The plastic setting knob of our gas regulator needs a core, 4,000 a year. The core joins the knob to an M10 x 1 steel stem and acts as the pressure limit: fully screwed down, its underside lands on the bonnet.

Taking that underside as datum, the bonnet offers a flat-topped brass boss, 18 mm across, on the same axis. The stem's full thread ends 13.3 mm up at the highest setting. A lock nut, 16 mm across flats and 5 mm high, must sit fully on that thread and jam against the core's top at 12 N m, roughly 8 kN on the greased thread. Technicians loosen it to set a lower limit.

The ABS knob is moulded round the core's side and leaves both ends bare. Keep the core within 20 mm across, or the knob's hub runs into its snap windows. A gloved hand normally turns with about 1 N m, but may force 5 N m against the stop. Indoors, -40 to 60 °C, outside the gas.

Both ends of this core take load, so both must be metal and faced square. The lock nut's 8 kN falls on a ring from 10 to 15.6 mm, 112 mm²: 71 MPa. Brass carries that, while ABS would yield at about 40. C360 also turns and taps quickly and needs no plating indoors.

The length is 8 mm. With the 5 mm lock nut on top, that takes up 13 mm of the 13.3 mm of full thread. The M10 x 1 thread runs right through.

The diameter is 19 mm. That covers the 18 mm boss below and the lock nut's corners above, 18.5 mm across, so neither touches the plastic.

The side has two knurled bands, each 3 mm high, with a 2 mm waist between them at 17 mm. The knurl passes the torque: 5 N m at 9.5 mm radius is 526 N, or 1.5 MPa over the bands' 358 mm². ABS fills the waist 1 mm deep and stops the knob from pulling off.

The part in FreeCAD (millimetres):

```python
"""Knob insert. Knurled on both bands."""

import FreeCAD as App
import Part
from FreeCAD import Vector

STEM_THREAD = 10
INSERT_D, INSERT_H, WAIST_D, WAIST_H = 19, 8, 17, 2


def rod(d, low, high):
    return Part.makeCylinder(d / 2, high - low, Vector(0, 0, low))


def bore(shape, d, low, high):
    return shape.cut(rod(d, low, high))


def insert_blank():
    blank = rod(WAIST_D, 0, INSERT_H).multiFuse([
        rod(INSERT_D, 0, (INSERT_H - WAIST_H) / 2),
        rod(INSERT_D, (INSERT_H + WAIST_H) / 2, INSERT_H),
    ])
    return blank.removeSplitter()


result = bore(insert_blank(), STEM_THREAD, 0, INSERT_H)
Part.show(result)
```
